This piece ties the rear of a gait trainer's welded steel base together and carries its two stride motors. x runs from the centre line, y rearward from the front face, z up from the floor.

- Side beams: inner faces at x ±408.5. Rear wall: front face at y 1912.5. Central spine, 6 thick, ends at y 1760.
- Gearboxes stand on top, axes vertical at x ±205, y 1810: pilot 60, four M6 on a 70 square. Their belts pull forward with up to 2 kN.
- Fixed wheels hang below on pads at x ±330, y 1845, 1.5 kN each. The pads' upper faces lie at z 86.
- End stops lean on the front edge at x ±340, up to 12 kN rearward.
- An earth wire needs an M5 screw.

Dry indoor use. We need 40 a year.

Everything around this piece is welded steel, so I make it a flat S235 plate, laser-cut and welded in. At 817 by 152.5 mm it fills the space between beams, spine and rear wall, and the end stops push on it edgewise, where a plate is stiffest.

The wheels set the thickness. Each pushes up with 1.5 kN, 78.5 mm from its beam. Held by its beam alone, as a cantilever without help from the rear wall, 118 N m over a section 152.5 wide and 6 thick gives 129 MPa, against a yield of 235. So 6 mm is enough.

The laser cuts the pilot holes at 60.2 and the screw holes at 6.6, so the gearboxes centre themselves without machining. Between the motors a window of 260 by 102.5 mm leaves a 25 mm strip in front and behind. The earth screw's 5 mm hole sits beside it. Powder coat follows welding. The earth screw's thread and a 15 mm spot round it on the upper face are masked for it, so that the wire's lug sits on bare steel. The pilot holes are plugged too: 0.06 to 0.1 mm of coat on their walls would close them to between 60.08 and 60.0, and the gearboxes could jam.

CAD program (build123d, mm):

```python
"""Motor plate. x and y are the brief's; z = 0 is the plate's underside, 86 above the floor."""

from build123d import *

HALF, LENGTH, SKIN = 450, 1920, 1.5
INNER = HALF - SKIN
PLATE = 6
REAR_Y = LENGTH - SKIN - PLATE
BEAM_W = 40
BEAM_X = INNER - BEAM_W
SPINE_END = 1760
BELT_X = 205
PULLEY_Y = 1810
GEARBOX_HOLES = [(a, b) for a in (-35, 35) for b in (-35, 35)]
FRAME_EARTH = (-143, 1865)
CLEAR = {3: 3.4, 4: 4.5, 5: 5.5, 6: 6.6, 8: 9, 10: 11, 12: 13.5}
SIDES = {1: "left", -1: "right"}


def outline(points, radius=0, mode=Mode.ADD):
    """A polygon in the open sketch, with rounded corners."""
    face = Face(Wire.make_polygon(points))
    add(face.fillet_2d(radius, face.vertices()) if radius else face, mode=mode)


def rectangle(u0, u1, v0, v1, radius=0, mode=Mode.ADD):
    outline([(u0, v0), (u1, v0), (u1, v1), (u0, v1)], radius, mode)


def window(u0, u1, v0, v1, radius=0):
    rectangle(u0, u1, v0, v1, radius, Mode.SUBTRACT)


def holes(points, diameter):
    with Locations(*points):
        Circle(diameter / 2, mode=Mode.SUBTRACT)


with BuildPart() as plate:
    with BuildSketch():
        rectangle(-BEAM_X, BEAM_X, SPINE_END, REAR_Y)
        window(-130, 130, SPINE_END + 25, REAR_Y - 25, 15)
        for s in SIDES:
            holes([(s * BELT_X, PULLEY_Y)], 60.2)
            holes([(s * BELT_X + a, PULLEY_Y + b) for a, b in GEARBOX_HOLES], CLEAR[6])
        holes([FRAME_EARTH], 5)
    extrude(amount=PLATE)

result = plate.part
```
